Between a 15-tooth pinion and a 52-tooth gear, both of module 1 and 20 degrees pressure angle, an idler must carry the drive of an actuator's screw. Its axis lies 26.5 mm from the pinion's and 45 mm from the gear's. The 52-tooth gear is 8 mm wide.

The same part drives a position sensor's wheel of 86 teeth, module 0.5, also 26.5 mm away. That wheel's teeth lie 3.5 to 6 mm behind the rear face of the 52-tooth gear. The idler runs on a fixed 8 mm pin, which steps down to 4 mm across at 0.3 mm behind that same face, through a drawn needle bearing 12 mm outside and 8 mm long. It turns at up to 580 rpm. The screw normally takes 3 Nm, and 12 Nm when wound against a stop by hand. The yearly need is 20,000.

The centre distances settle the teeth: 38 of module 1 for the drive and 20 of module 0.5 for the sensor. Both are pressed in one piece of sintered steel and hardened, so the sensor cannot slip against the drive.

The large gear is 8 mm wide. At 12 Nm on the screw its teeth carry 12,000 / 26 = 460 N, or about 150 MPa at the root with a form factor of 0.38.

The needle bearing is pressed into an 11.98 mm seat inside the large gear, in line with the tooth load. It could not sit under the small one, whose root circle is only 8.75 mm across. There a 4.5 mm bore passes the pin's thin tail.

The small teeth are 5 mm long, which covers the sensor wheel's 2.5 mm with room for error. A plain hub, 16 mm across and 2.5 mm long, separates the two gears and closes the bearing's seat.

The part in CadQuery (millimetres):

```python
"""Idler gear. Z runs forward from the small gear's rear end, 7.5 mm behind the rear face of the 52-tooth gear.

X_IDLER and X_OUTPUT are the places of these two faces along the actuator; only their difference counts here.
"""

from math import acos, cos, degrees, pi, radians, sin, tan
import cadquery as cq


def polar(r, angle):
    return r * cos(radians(angle)), r * sin(radians(angle))


IDLER_GEAR = (1, 38)
SENSOR_PINION = (0.5, 20)
PRESSURE_ANGLE = 20
BACKLASH = 0.12
X_OUTPUT = -2
FACE = 8
X_IDLER = -9.5
IDLER_BEARING = 12
IDLER_HUB = 2.5
IDLER_SEAT = IDLER_BEARING - 0.02  # N6, for an HK0808
PIN_TAIL = 4


def rod(d, z0, z1):
    return cq.Workplane("XY", origin=(0, 0, z0)).circle(d / 2).extrude(z1 - z0)


def teeth(gear, z0, z1):
    """Involute spur teeth with round roots, the first on +X."""
    module, count = gear
    pitch, pressure = module * count / 2, radians(PRESSURE_ANGLE)
    base, foot, tip = pitch * cos(pressure), pitch - 1.05 * module, pitch + module
    start, step = max(base, foot), 360 / count

    def flank(r, middle, side):
        roll = acos(min(base / r, 1))
        half = (pi * module - BACKLASH) / 4 / pitch + tan(pressure) - pressure - tan(roll) + roll
        return polar(r, middle + side * degrees(half))

    outline = cq.Workplane("XY", origin=(0, 0, z0)).moveTo(*flank(foot, 0, -1))
    for middle in (k * step for k in range(count)):
        if foot < start:
            outline = outline.lineTo(*flank(start, middle, -1))
        outline = (
            outline.threePointArc(flank(pitch, middle, -1), flank(tip, middle, -1))
            .lineTo(*flank(tip, middle, 1))
            .threePointArc(flank(pitch, middle, 1), flank(start, middle, 1))
        )
        if foot < start:
            outline = outline.lineTo(*flank(foot, middle, 1))
        root = polar(pitch - 1.25 * module, middle + step / 2)
        outline = outline.threePointArc(root, flank(foot, middle + step, -1))
    return outline.close().extrude(z1 - z0)


IDLER_STEP = X_OUTPUT - X_IDLER

result = (
    teeth(SENSOR_PINION, 0, IDLER_STEP - IDLER_HUB)
    .union(rod(IDLER_BEARING + 4, IDLER_STEP - IDLER_HUB, IDLER_STEP))
    .union(teeth(IDLER_GEAR, IDLER_STEP, IDLER_STEP + FACE))
    .cut(rod(PIN_TAIL + 0.5, 0, IDLER_STEP))
    .cut(rod(IDLER_SEAT, IDLER_STEP - 0.5, IDLER_STEP + FACE))
)
```
